This is the middle link of a robot's waist, between the turntable that it rolls on and the chest that bows over it. Coordinates are x left, y back, z up from the centre of the roll axis, which runs along y. The pitch axis runs along x at y 6, z 37. Each axis has two 8 x 22 x 7 bearings, with outer faces at y −27.5 and 28, and at x 39 and −51. Two servos, 65 x 30 and 56 deep with their horns, drive pinions at (0, −28, 54), facing forward, and (39.5, 60, 37), facing left; tooth forces reach 500 N. The chest's cheeks swing at x ±51.5, and the turntable's 28.5 mm radius cradle turns round the roll axis. Rubber stops, 15 x 15, end roll at 15°, 75 mm above its axis, and the bow at 25°, 84 above its axis. A stick-on rubber foot, 10 x 3, ends the backward lean at 10°, where the flank of the chest's gear sector meets it 32 from the pitch axis. A guard over the pitch gears is screwed to the back of the pitch servo's bed, and the hem of the chest's back panel hangs at y 75, z 97. A spring pulls 66 N on a 4 mm pin 12 behind and 80 above the pitch axis. One is needed.

Two crossing axes, two servos and their stops have to hold their places in one link, so I make it one piece. Sintered PA12 allows the deep pockets and inner webs, and for a single part there is no mould to pay back.

Gear mesh decides the structure. The four bearing seats are reamed in a jig, and lands for both servos are milled from them with 0.05 mm play a side. Those lands take the 500 N, while the ear screws only hold the cases down.

The pitch servo's axis is at y 60, but the 3 mm side walls end at about y 41. Out there an open bed would spread under load, so the servo sits in a tub with a floor and a lower end wall, and webs tie its bed to the other one.

Below, a hood follows the cradle at 1.5 mm, so no gap opens or closes as the waist rolls. The roll stops sit between the side walls, where a front plate can shut them off from fingers. Two lugs on a bridge hold the spring's pin.

The part in CadQuery (millimetres):

```python
"""Waist box."""

import math
import cadquery as cq

WAIST_STEP = 37
WAIST_BACK = 6
END_PLAY = 0.5
FIT, LEAD_IN = 0.3, 0.4
SEAT_FIT, RELIEF = 0.05, (0.6, 1.4)  # tight on a bearing's ring, in nylon that is reamed or milled after printing; the reamer's run-out, wider and long
REGISTER_FIT, REGISTER, DEEP_REGISTER = 0.05, 8, 20  # play of a servo's case on milled lands; the lands' depth, and that beside a geared servo
CLEARANCE = 4.5, 8.4  # hole, counterbore
PILOT = 2.3
MODULE, PINION_TEETH, WAIST_TEETH, GEAR_FACE = 1.5, 16, 56, 12
WAIST_CENTRES = MODULE * (PINION_TEETH + WAIST_TEETH) / 2
SECTOR_R = 19
SECTOR_SPAN = 13
WAIST_PITCH, WAIST_ROLL, SERVO_LEAN = (-10, 25), (-15, 15), 12  # the pitch servo leans forward, clear of the back panel's hem
BUFFER_H = 3
BACK_STOP_R = 32
STOP_D, STOP_H, STOP_GRIP, BOW_STOP_R, ROLL_STOP_R = 15, 15, 8, 84, 75  # screwed rubber stops for the bow and for both ends of roll
BALANCER_END = 12, 80  # its pin on the box, behind and above the pitch axis
BARREL_D = 29


class LARGE:
    """Large servo."""

    length, width, near = 65, 30, 16.5
    ear, ear_t, bottom = 21, 4, 56
    span, pitch, across = 83, 75, 17
    horn, horn_t = 23, 5
    screw_l = 13


class B608:
    """608 bearing."""

    bore, outside, width = 8, 22, 7


BED, BED_WALL, LEAD_SLOT = 10, 3.7, (3.5, 4.6)  # the slot lets a servo's lead through its bed
CUTTER = 10  # the end mill for the servo's register
CROSS = 12
ANKLE_CHEEK = 5
BUSH_FLANGE = 0.75
BOX_X = 51
BOX_FRONT = -53
X, Y, Z = cq.Vector(1, 0, 0), cq.Vector(0, 1, 0), cq.Vector(0, 0, 1)
FAR = 400


def facing(origin, normal, x_dir):
    return cq.Plane(cq.Vector(origin), x_dir, normal)


TOP = facing((0, 0, 0), Z, X)
FRONT = facing((0, 0, 0), -Y, X)  # sketch in x and z; heights run toward -y
SIDE = facing((0, 0, 0), X, Y)  # sketch in y and z; heights run toward +x


def turned(deg):
    return math.cos(math.radians(deg)), math.sin(math.radians(deg))


def on(plane, x=0, y=0, z=0, flip=False):
    """A plane like this one through its point x, y, z; flipped, it looks the other way."""
    return facing(plane.toWorldCoords((x, y, z)), -plane.zDir if flip else plane.zDir, plane.xDir)


def grid(plane, xs, ys, z=0):
    return [on(plane, x, y, z) for x in xs for y in ys]


def both(size):
    return (-size, size)


def opposite(plane):
    def flip(v):
        return cq.Vector(-v.x, v.y, v.z)

    return facing(flip(plane.origin), flip(plane.zDir), flip(plane.xDir))


def spun(plane, angle):
    """The plane turned about its normal."""
    return plane.rotated((0, 0, angle))


def upright(plane):
    """The plane that stands on this one, with its y along this one's normal."""
    return facing(plane.origin, -plane.yDir, plane.xDir)


def plate(at, heights, *corners):
    """A plate between two heights over a plane, inside a belt round corners (u, v, radius)."""
    corners = [(cq.Vector(c[0], c[1], 0), c[2] if len(c) > 2 else 0) for c in corners]
    if sum(a[0].cross(b[0]).z for a, b in zip(corners, corners[1:] + corners[:1])) < -1e-6:
        corners.reverse()
    spans = []
    for (a, ra), (b, rb) in zip(corners, corners[1:] + corners[:1]):
        way, lean = (b - a).normalized(), (ra - rb) / (b - a).Length
        out = cq.Vector(way.y, -way.x, 0) * math.sqrt(1 - lean * lean) + way * lean
        spans.append((a + out * ra, b + out * rb))
    low, high = sorted(heights)
    outline = cq.Workplane(on(at, z=low)).moveTo(spans[0][0].x, spans[0][0].y)
    for (_, end), (start, _) in zip(spans, spans[1:] + spans[:1]):
        outline = outline.lineTo(end.x, end.y)
        if (start - end).Length > 1e-6:
            outline = outline.tangentArcPoint((start.x, start.y), relative=False)
    return outline.close().extrude(high - low)


def block(xs, ys, zs, at=TOP, r=0):
    """A block between pairs of coordinates, its upright edges rounded to r."""
    (x0, x1), (y0, y1) = sorted(xs), sorted(ys)
    return plate(at, zs, (x0 + r, y0 + r, r), (x1 - r, y0 + r, r), (x1 - r, y1 - r, r), (x0 + r, y1 - r, r))


def rods(planes, d, heights):
    low, high = sorted(heights)
    solids = cq.Workplane()
    for at in planes:
        solids.add(cq.Workplane(on(at, z=low)).circle(d / 2).extrude(high - low))
    return solids


def pilots(screws, grip, length):
    return rods(screws, PILOT, (-grip, -length - 1))


WAIST_ROLL_AXIS = facing((0, -28, 0), -Y, Z)  # in the waist
WAIST_ROLL_SERVO = facing(on(WAIST_ROLL_AXIS, WAIST_CENTRES).origin, -Y, -Z)
WAIST_PITCH_AXIS = facing((BOX_X + END_PLAY - GEAR_FACE, WAIST_BACK, WAIST_STEP), X, Y)
WAIST_PITCH_SERVO = spun(facing(on(WAIST_PITCH_AXIS, WAIST_CENTRES).origin, X, -Z), SERVO_LEAN)
WAIST_PITCH_SPAN = 2 * BOX_X + END_PLAY - GEAR_FACE


def servo_bed(at):
    """The plate that a servo's ears lie on, with side walls down to the case's bottom."""
    middle, half = LARGE.near - LARGE.length / 2, LARGE.width / 2 + FIT + BED_WALL
    ends = (middle - LARGE.span / 2 - 1.5, middle + LARGE.span / 2 + 1.5)
    bed = block(ends, both(half), (-LARGE.ear, -LARGE.ear - BED), at, 5)
    for y in both(1):
        bed = bed.union(block((ends[0] + 5, ends[1] - 5), (y * (half - BED_WALL), y * half), (-LARGE.ear - 1, -LARGE.bottom), at))
    return bed


def servo_pocket(at, way_in=30):
    """Room for the case and its way in, with a lead-in; a slot and a notch for the lead; pilot holes for the ear screws."""
    middle, half = LARGE.near - LARGE.length / 2, LARGE.width / 2 + FIT
    end, floor = LARGE.near - LARGE.length, -LARGE.bottom - END_PLAY
    mouth = (
        cq.Workplane(on(at, middle, 0, -LARGE.ear, True))
        .rect(LARGE.length + 2 * (FIT + LEAD_IN), 2 * (half + LEAD_IN))
        .extrude(LEAD_IN, taper=45)
    )
    ear_screws = grid(on(at, middle), both(LARGE.pitch / 2), both(LARGE.across / 2), LARGE.ear_t - LARGE.ear)
    return (
        cq.Workplane()
        .add(block((end - FIT, LARGE.near + FIT), both(half), (floor, way_in), at))
        .add(block((middle - LARGE.span / 2 - FIT, middle + LARGE.span / 2 + FIT), both(half + LEAD_IN), (-LARGE.ear, way_in), at))
        .add(mouth)
        .add(rods([at], LARGE.horn + 1, (-LARGE.horn_t - 1, way_in)))
        .add(block((end - LEAD_SLOT[0], middle), both(LEAD_SLOT[1] / 2), (floor, -LARGE.ear), at))
        .add(block((end - 7, middle), both(3), (floor, floor + 7.5), at))
        .add(rods(ear_screws, PILOT, (-LARGE.ear_t, -LARGE.screw_l - 1)))
    )


def register(at):
    """Lands with a lead-in on the four walls of a pocket, which are milled to the measured case. They stop short of the corners and of the lead's slot."""
    middle, corner = on(at, LARGE.near - LARGE.length / 2, 0, -LARGE.ear), CUTTER / 2 + 0.5
    side, end, slot = LARGE.length / 2 - corner, LARGE.width / 2 - corner, LEAD_SLOT[1] / 2
    lands = [(angle, LARGE.width / 2, both(side), DEEP_REGISTER) for angle in both(90)]
    lands += [(0, LARGE.length / 2, both(end), REGISTER)]
    lands += [(180, LARGE.length / 2, span, REGISTER) for span in ((slot, end), (-slot, -end))]
    solids = cq.Workplane()
    for angle, reach, span, deep in lands:
        face, wall = reach + REGISTER_FIT, reach + FIT + LEAD_IN
        solids.add(plate(upright(spun(middle, angle)), span, (wall, 0), (face, face - wall), (face, -deep), (wall, -deep)))
    return solids


def barrel_seats(axis, span):
    """Seats at both ends of a barrel, each with a lead-in, a relief for the reamer and a shoulder for the outer ring."""
    d, width, through, deep = B608.outside - SEAT_FIT, B608.width, B608.outside - 3, 14
    profile = [
        (0, 0),
        (d + 2 * LEAD_IN, 0),
        (d, -LEAD_IN),
        (d, RELIEF[1] - width),
        (d + RELIEF[0], RELIEF[1] - width),
        (d + RELIEF[0], -width),
        (through, -width),
        (through, -deep),
        (0, -deep),
    ]
    seats = cq.Workplane()
    for face in (on(axis, z=-END_PLAY), on(axis, z=-span, flip=True)):
        seats.add(cq.Workplane(upright(face)).polyline([(x / 2, h) for x, h in profile]).close().revolve(360, (0, 0, 0), (0, 1, 0)))
    return seats


TIE_EYE = 1.5


def fan_angle(teeth):
    return 180 * SECTOR_SPAN / teeth


ANKLE_GAP = CROSS / 2 + BUSH_FLANGE + 0.25
ANKLE_OUT = ANKLE_GAP + ANKLE_CHEEK
ANKLE_PIN = 4
CRADLE_R = 28.5
CRADLE_GAP = 1.5
CRADLE_RIM = 8
STOP_ARM = 6


def under_rays(angle):
    """All that lies under two rays from the origin, which rise at this angle."""
    c, s = turned(angle)
    return plate(FRONT, both(FAR), (0, 0), (FAR * c, FAR * s), (FAR * c, -FAR), (-FAR * c, -FAR), (-FAR * c, FAR * s))


BOX_BOTTOM, BOX_TOP, BOX_WALL = -8, 100, 3
PITCH_BED_END = 5.5  # the pitch servo's bed is a tub, shut below the case and open above it for the lead
PLATE_SCREWS = grid(facing((0, BOX_FRONT + 1.5, 95), -Y, X), both(40), [0])
PLATE_GRIP, WAIST_TIE = 4.5, facing((26, -7, 18), -Y, X)
GUARD_WALL, GUARD_R = 3, LARGE.width / 2 + FIT + BED_WALL
GUARD_FACE = facing(on(WAIST_PITCH_SERVO, 0, GUARD_R, -LARGE.ear - BED / 2).origin, WAIST_PITCH_SERVO.yDir, WAIST_PITCH_SERVO.xDir)  # the back of the servo's bed
GUARD_SCREWS = grid(GUARD_FACE, (20.5, -52.5), [0], GUARD_WALL)
FLANKS = [WAIST_PITCH[0] - fan_angle(WAIST_TEETH), WAIST_PITCH[1] + fan_angle(WAIST_TEETH)]  # where the pitch sector's flanks stand at the ends of the range
BOW_STOP_X, BOW_LUG = 42, 10  # a lug on each cheek, so far behind the pitch axis
BACK_FLANK = spun(WAIST_PITCH_AXIS, FLANKS[0])
BACK_STOP = facing(on(BACK_FLANK, BACK_STOP_R, -BUFFER_H, GEAR_FACE / 2).origin, -BACK_FLANK.yDir, X)
ROLLED = TOP.rotated((0, WAIST_ROLL[1], 0))
BOWED = on(TOP, 0, WAIST_BACK, WAIST_STEP).rotated((WAIST_PITCH[1], 0, 0))
ROLL_STOP = facing(on(ROLLED, STOP_ARM + STOP_H, BOX_FRONT + BOX_WALL + STOP_D / 2 + 0.5, ROLL_STOP_R).origin, ROLLED.xDir, ROLLED.zDir)
BOW_STOP = facing(on(BOWED, BOW_STOP_X, BOW_LUG - STOP_H, BOW_STOP_R).origin, -BOWED.yDir, BOWED.zDir)
RUBBER_STOPS = [ROLL_STOP, opposite(ROLL_STOP), BOW_STOP, opposite(BOW_STOP)]
BALANCER_PIN = on(SIDE, WAIST_BACK + BALANCER_END[0], WAIST_STEP + BALANCER_END[1], ANKLE_OUT)  # under its head, in the waist's frame

back, under_servo, wall, sweep = BOX_FRONT + BOX_WALL, WAIST_CENTRES - LARGE.near, BOX_X - END_PLAY, CRADLE_R + CRADLE_GAP
roll_seat, bow_seat = ([on(at, u).origin for u in both(STOP_D / 2 + 0.5)] for at in (ROLL_STOP, BOW_STOP))
bow_back, bridge = on(BOW_STOP, STOP_D / 2 + 0.5, 0, STOP_GRIP).origin, BALANCER_PIN.origin.z - 6

box = cq.Workplane()
for side in both(1):
    box = box.union(
        plate(SIDE, (side * wall, side * (wall - BOX_WALL)), (back, BOX_BOTTOM), (16, BOX_BOTTOM, 0), (34, 20, 6), (34, BOX_TOP - 8, 8), (back, BOX_TOP))
    )
    box = box.union(block((side * 35, side * (BOX_X - 1)), (back + 3, back + 14), (BOX_TOP - 10, BOX_TOP)))
    box = box.union(plate(SIDE, (side * 12, side * 19), (14, 26), (48, 18), (34, 88), (14, 88)))  # webs from one servo's bed to the other's
    box = box.union(block((side * sweep, side * wall), (back, -3), (BOX_BOTTOM, BOX_BOTTOM + BOX_WALL)))  # the floor shuts the roll gears in
    box = box.cut(block((side * 33.5, side * 42.5), (-29, -9), (BOX_BOTTOM, 0), r=3))  # leads pass it here
    shelf = [(side * p.x, p.z) for p in roll_seat] + [(side * wall, p.z) for p in roll_seat[::-1]]
    box = box.union(plate(FRONT, (-back, -back - STOP_D - 1), *shelf))
    post = [(p.y, p.z) for p in (*bow_seat, bow_back)]
    post += [(back + 3, BOX_TOP), (back + 3, BOX_TOP - 10), (bow_seat[0].y + 6, BOX_TOP - 10)]
    box = box.union(plate(SIDE, (side * (BOW_STOP_X - STOP_D / 2), side * wall), *post))
box = box.union(block((-6, 5), both(7), (0, 9), BACK_STOP))
box = box.union(block(both(BOX_X - 1), (-7, -3), (BOX_BOTTOM, BOX_TOP - 6)))

# the hood over the cradle
box = box.union(block(both(sweep + BOX_WALL), (-7, WAIST_ROLL_AXIS.origin.y + LARGE.bottom), (BOX_BOTTOM, 16)))
cradle = plate(FRONT, both(FAR), (0, 0, sweep), (-sweep, -2 * sweep), (sweep, -2 * sweep))
box = box.cut(cradle.intersect(under_rays(CRADLE_RIM + WAIST_ROLL[1] + 2)))

# the balancer's lugs
box = box.union(block(both(GUARD_R), (2, 20), (bridge - 8, bridge)))
for side in both(1):
    box = box.union(
        plate(SIDE, (side * ANKLE_GAP, side * ANKLE_OUT), (BALANCER_PIN.origin.y, BALANCER_PIN.origin.z, 6), (3, bridge - 1), (20, bridge - 5))
    )
box = box.cut(rods([BALANCER_PIN], ANKLE_PIN + FIT, (0, -2 * ANKLE_OUT)))

# the servos' beds and the barrels
box = box.union(servo_bed(WAIST_ROLL_SERVO))
box = box.union(rods([WAIST_ROLL_AXIS], BARREL_D, (-END_PLAY, -LARGE.bottom)))
box = box.union(plate(WAIST_ROLL_AXIS, (-LARGE.ear, 8 - LARGE.bottom), (0, 0, BARREL_D / 2), (under_servo, -19), (under_servo, 19)))
box = box.union(servo_bed(WAIST_PITCH_SERVO))
tub = (LARGE.near - LARGE.length, LARGE.near + PITCH_BED_END)
box = box.union(
    block(tub, both(GUARD_R), (-LARGE.ear - BED, -LARGE.bottom - END_PLAY - BED_WALL), WAIST_PITCH_SERVO)
)  # floor and end wall, which keep the pinion in mesh
box = box.union(rods([WAIST_PITCH_AXIS], BARREL_D, (-END_PLAY, -WAIST_PITCH_SPAN)))
box = box.union(block((16, 30), (-5, 44), (WAIST_STEP - 6, WAIST_STEP + 6)))

# the register takes the teeth's force, and the ear screws only hold the case down
for servo in (WAIST_PITCH_SERVO, WAIST_ROLL_SERVO):
    box = box.cut(servo_pocket(servo)).union(register(servo))

box = box.cut(rods([WAIST_PITCH_AXIS], 2 * SECTOR_R + 7, (-END_PLAY, FAR)))
fan = [(54 * c, 54 * s, BUFFER_H) for c, s in map(turned, (FLANKS[0], 0, FLANKS[1] + 3))]
box = box.cut(plate(WAIST_PITCH_AXIS, (-END_PLAY, FAR), (0, 0, BUFFER_H), *fan))  # the sector's sweep
box = box.cut(rods([WAIST_ROLL_AXIS], 26, (-LARGE.bottom, -FAR)))
box = box.cut(barrel_seats(WAIST_ROLL_AXIS, LARGE.bottom))
box = box.cut(rods([WAIST_ROLL_AXIS], B608.bore + 2, (-END_PLAY, -LARGE.bottom)))
box = box.cut(barrel_seats(WAIST_PITCH_AXIS, WAIST_PITCH_SPAN))
for x in both(33):
    box = box.cut(plate(FRONT, (2, 8), (x, 62, 9), (x, 78, 9)))  # leads pass the cross wall here

# screws
hole, head = CLEARANCE
box = box.cut(rods(RUBBER_STOPS, hole, (0, 2 * STOP_GRIP)))
box = box.cut(rods(RUBBER_STOPS, head, (STOP_GRIP, 2 * STOP_GRIP)))
box = box.cut(pilots(PLATE_SCREWS, PLATE_GRIP, 13))
box = box.cut(pilots(GUARD_SCREWS, GUARD_WALL, 9.5))
box = box.cut(pilots([on(at, z=TIE_EYE) for at in (WAIST_TIE, opposite(WAIST_TIE))], TIE_EYE, 9.5))

result = box
```
